The outer half of a toy car's mecanum wheel holds one end of nine roller pins, while an inner half, met at z = 0, holds the other. From the wheel's centre, z outward, the first 2 mm pin, 40 mm long, crosses (31.2, 0, 0) with its outer end leaning 45 degrees toward +y, and the others follow every 40 degrees; each roller is 34 mm long and 15.6 thick, and the wheel rolls on a radius of 39 mm, which this piece must stay inside. Three 2.3 mm tapping screws, the first on +x, come from the inner half at radius 16.5, where it has recesses 4.55 mm wide and 1.2 deep, and a hub cap with a 40.6 mm spigot and an 8 mm stem seats at z = 18.4, its stem's foot at z = 1.6; an M2.5 screw runs down the axis through the stem and both halves into the wheel's shaft; a landing may put 185 N on a pin's end, and 400,000 are needed a year.

Nine pins a wheel are too many to fasten one by one. Each pocket is therefore open toward z = 0: this half drops over all nine pins at once, and the two halves trap them. A pocket is 2.1 mm wide and ends 0.1 mm beyond the pin. A landing presses the pin on the pocket's side wall, where the lead-in and the pin's point leave about 2.2 mm to bear, so 185 N presses with 185 / (2 x 2.2) = 42 MPa. ABS yields at 40 to 45 MPa, so a common grade has no margin here: the grade chosen must yield at 45 MPa or more.

Nine slanted lugs carry the pockets. Their tips reach a radius of 37.1 mm, 1.9 mm short of the floor. Each lug has a face square to the pin, 0.2 mm from the roller's end, which takes its thrust. The toothed face is a skin of 2.2 mm along the axle, which is 1.6 mm square to its steeper slopes.

A hollow drum with 1.6 mm walls receives the hub cap's spigot, and a collar guides its stem. Three bosses take the screws; their 4.4 mm spigots centre the halves and set their angle. All of it draws along the axle, so it is moulded without slides.

The model, in CadQuery:

```python
"""Outer carrier."""

from math import acos, atan2, cos, degrees, dist, hypot, radians, sin, tan
import cadquery as cq

WALL, DRAFT, BORE_DRAFT = 1.6, 1, 0.6  # mouldings
PILOT = 1.8
BOSS = 5.2
SPIGOT_D = 4.4
SPIGOT_H = 1.2
PLAY = 0.1
WHEEL_R = 39
ROLLERS, ROLLER_SLANT, ROLLER_D = 9, 45, 15.6
ROLLER_CIRCLE = WHEEL_R - ROLLER_D / 2
CORE_L = 34
PIN_D, PIN_POINT, ROLLER_PIN_L, PIN_END_PLAY, PIN_LEAD_IN = 2, 0.2, 40, 0.1, 0.4
END_PLAY = 0.2
FACE_Z, CROWN_T, LUG_R, LUG_AT = 18.4, 2.2, 3.2, 13.2
CREASE, SHOULDER, KNEE, VALLEY = (24, 44), (33.8, 20), (32.3, 35), (31.8, 55)  # corners of the facets: radius, angle
KNEE_DROP = 4.5
DIMPLE, DIMPLE_DEPTH = [(24.8, 35), (30.8, 21.5), (25.4, 13)], 0.7
DRUM_R, DRUM_FOOT_R = 22.2, 20.8
WHEEL_SCREWS = 3
WHEEL_SCREW_R = 16.5
HUB_H = 12
WHEEL_CLEAR = 2.8


def polar(r, angle, about=(0, 0)):
    return about[0] + r * cos(radians(angle)), about[1] + r * sin(radians(angle))


def disc(d, at=(0, 0)):
    return cq.Workplane("XY").moveTo(*at).circle(d / 2)


def plate(x0, x1, y0, y1):
    return cq.Workplane("XY").moveTo((x0 + x1) / 2, (y0 + y1) / 2).rect(x1 - x0, y1 - y0)


def belt(*circles):
    """The outline stretched counter-clockwise round circles (x, y, r); r = 0 is a corner."""
    spans = list(zip(circles, [*circles[1:], circles[0]]))
    ways = [degrees(atan2(b[1] - a[1], b[0] - a[0]) - acos((a[2] - b[2]) / dist(a[:2], b[:2]))) for a, b in spans]
    outline = cq.Workplane("XY").moveTo(*polar(circles[0][2], ways[-1], circles[0]))
    for (a, b), way, before in zip(spans, ways, [ways[-1], *ways]):
        if a[2]:
            middle = before + (way - before) % 360 / 2
            outline = outline.threePointArc(polar(a[2], middle, a), polar(a[2], way, a))
        outline = outline.lineTo(*polar(b[2], way, b))
    return outline.close()


def drafted(outline, z0, z1, draft=DRAFT):
    """The outline at z0, extruded to z1 and narrowing on its way."""
    body = outline.extrude(abs(z1 - z0), taper=draft)
    if z1 < z0:
        body = body.mirror("XY")
    return body.translate((0, 0, z0))


def turned(*profile):
    """A profile of (r, z) revolved about z."""
    return cq.Workplane("XZ").polyline(profile).close().revolve()


def around(part, count):
    """Copies of the part, evenly spaced about z."""
    body = part.val()
    return cq.Workplane("XY").polarArray(0, 0, 360, count).eachpoint(lambda loc: body.moved(loc))


def pilot(at, z0, z1, d=PILOT, land=3):
    """A cored hole with a lead-in at z0, drafted down to a land of its true size at z1."""
    mouth = d / 2 + (z1 - z0 - 0.3 - land) * tan(radians(BORE_DRAFT))
    hole = turned((0, z0), (mouth + 0.2, z0), (mouth, z0 + 0.3), (d / 2, z1 - land), (d / 2, z1), (0, z1))
    return hole.translate((*at, 0))


def facets(top):
    """A disc whose face, at height top, is notched into nine slanted teeth."""
    crease, shoulder, valley = (cq.Vector(*polar(*p), top) for p in (CREASE, SHOULDER, VALLEY))
    knee = cq.Vector(*polar(*KNEE), top - KNEE_DROP)
    keel = knee - crease
    vee = cq.Face.makeFromWires(
        cq.Wire.makePolygon([knee, knee + (shoulder - knee) * 3, knee + (valley - knee) * 3], close=True)
    )
    notch = cq.Solid.extrudeLinear(vee.moved(cq.Location(keel * -1.5)), keel * 3.6)
    return drafted(disc(2 * WHEEL_R), -1, top, 0).cut(around(cq.Workplane(obj=notch), ROLLERS))


def crown(pocket_w):
    """The toothed ring with its pin pockets, and the drum."""
    pitch, lug = 360 / ROLLERS, (ROLLER_CIRCLE, LUG_AT)
    lug_r, lug_angle = hypot(*lug), degrees(atan2(lug[1], lug[0]))
    star = [
        (*polar(r, angle + k * pitch), size)
        for k in range(ROLLERS)
        for r, angle, size in ((lug_r, lug_angle, LUG_R), (*KNEE, 0), (*VALLEY, 0))
    ]
    roller_place = cq.Location((ROLLER_CIRCLE, 0, 0), (1, 0, 0), -ROLLER_SLANT)
    seat, tip, face = (PIN_D + PLAY) / 2, ROLLER_PIN_L / 2 + PIN_END_PLAY, CORE_L / 2 + END_PLAY

    # the face that the roller's end runs on
    beyond = cq.Workplane(cq.Plane(roller_place * cq.Location((0, 0, face)))).rect(WHEEL_R, WHEEL_R).extrude(WHEEL_R)
    thrust = (
        drafted(disc(2 * LUG_R - 0.4, lug), FACE_Z, 0)
        .intersect(facets(FACE_Z - CROWN_T / 2))
        .intersect(beyond)
    )

    corners = [
        polar(across, 90 + ROLLER_SLANT, polar(along, ROLLER_SLANT))
        for along, across in ((CORE_L / 2, seat), (tip, seat), (tip, PIN_POINT - PIN_D / 2))
    ]
    # the upright wall bears on the pin's point, and keeps the pin on its seat
    side_view = [*corners, (corners[2][0] + 0.1, 5), (corners[0][0], 5)]
    half = pocket_w / 2
    pocket = (
        cq.Workplane("YZ").polyline(side_view).close().extrude(WHEEL_R)
        .intersect(drafted(plate(ROLLER_CIRCLE - half - 0.1, ROLLER_CIRCLE + half + 0.1, 0, WHEEL_R), 4, FACE_Z, BORE_DRAFT))
    )
    wide, narrow = (half + 2 * PIN_LEAD_IN, face - PIN_LEAD_IN), (half - 0.1, face + PIN_LEAD_IN + 0.1)
    funnel = (
        cq.Workplane("XZ").workplane(offset=seat)
        .polyline([wide, narrow, (-narrow[0], narrow[1]), (-wide[0], wide[1])]).close()
        .extrude(-(seat + 2 * LUG_R))
    )
    lead_in = cq.Workplane(obj=funnel.val().moved(roller_place))

    corners = [polar(*c) for c in DIMPLE[::-1]]
    triangle = cq.Sketch().polygon([*corners, corners[0]]).vertices().fillet(0.5)
    dimple = drafted(cq.Workplane("XY").placeSketch(triangle), FACE_Z, FACE_Z - DIMPLE_DEPTH, 25)

    return (
        drafted(belt(*star), FACE_Z + 1, 0)
        .intersect(facets(FACE_Z))
        .cut(facets(FACE_Z - CROWN_T))
        .union(around(thrust, ROLLERS))
        .cut(around(pocket, ROLLERS))  # open toward the other carrier, which traps the pin
        .cut(around(lead_in, ROLLERS))
        .cut(around(dimple, ROLLERS))
        .union(turned((0, 0), (DRUM_FOOT_R, 0), (DRUM_R, FACE_Z - CROWN_T), (DRUM_R, FACE_Z), (0, FACE_Z)))
        .cut(turned((0, WALL), (DRUM_FOOT_R - WALL, WALL), (DRUM_R - WALL, FACE_Z - 0.4), (DRUM_R - WALL + 0.4, FACE_Z), (0, FACE_Z)))
    )


screw = (WHEEL_SCREW_R, 0)

result = (
    crown(PIN_D + PLAY)
    .union(turned((3.9, WALL), (6.2, WALL), (5.6, HUB_H), (4.3, HUB_H)))  # guides the hub cap's stem
    .union(around(drafted(plate(5, DRUM_FOOT_R - 1, -0.7, 0.7), WALL, 7), WHEEL_SCREWS))
    .union(around(drafted(disc(BOSS, screw), WALL, 8), WHEEL_SCREWS))
    .union(around(drafted(disc(SPIGOT_D, screw), 0, -SPIGOT_H), WHEEL_SCREWS))  # locates and clocks the inner carrier
    .cut(around(pilot(screw, -SPIGOT_H, 6.5), WHEEL_SCREWS))
    .cut(drafted(disc(WHEEL_CLEAR), 0, WALL, 0))
)
```
